Inside a drone's body, a flight controller of 53 x 72 x 17 mm and 90 g has to sit level above a circuit board, on a foam pad stuck beneath it. Four threaded M3 posts rise 15 mm from the board on a 72 mm square; what carries the controller rests on them, 120 a year. Seen from the square's centre, a cable plugged into the board rises 47 mm away on one side and must stay free. In a hard landing the controller presses with about 10 N. The space is shielded from spray, and a technician reaches it from above.

Nothing here asks for more than a flat plate, as the posts already set the height and the load is only 10 N.

The plate is 82 mm square. That puts 5 mm of metal outside each screw's centre, supports the whole controller, and ends 41 mm from the middle, clear of the cable at 47 mm. The corners have a 5 mm radius, concentric with the holes.

Four 3.4 mm holes on the 72 mm square take M3 screws from above. Their heads sit beside the 53 mm wide controller, so the plate comes off with the controller still on it.

I choose 1.5 mm 5052-H32 sheet. It is cut by laser in one pass without bends, tumbled to take off the burrs that could nick a lead, and anodised.

CAD program (OpenSCAD, mm):

```openscad
// Controller tray.

$fn = 96;

CLEAR_3 = 3.4;  // M3 clearance hole
SHEET = 1.5;
BOARD_SCREW = 36;
SHELF_HALF = 41;
SIDES = [1, -1];
eps = 0.01;

module four(x, y) {
    for (sx = SIDES, sy = SIDES)
        translate([sx * x, sy * y]) children();
}

module tray() {
    corner = SHELF_HALF - BOARD_SCREW;

    difference() {
        linear_extrude(SHEET)
            offset(r = corner)
                square(2 * (SHELF_HALF - corner), center = true);

        four(BOARD_SCREW, BOARD_SCREW)
            translate([0, 0, -eps])
                cylinder(d = CLEAR_3, h = SHEET + 2 * eps);
    }
}

tray();
```
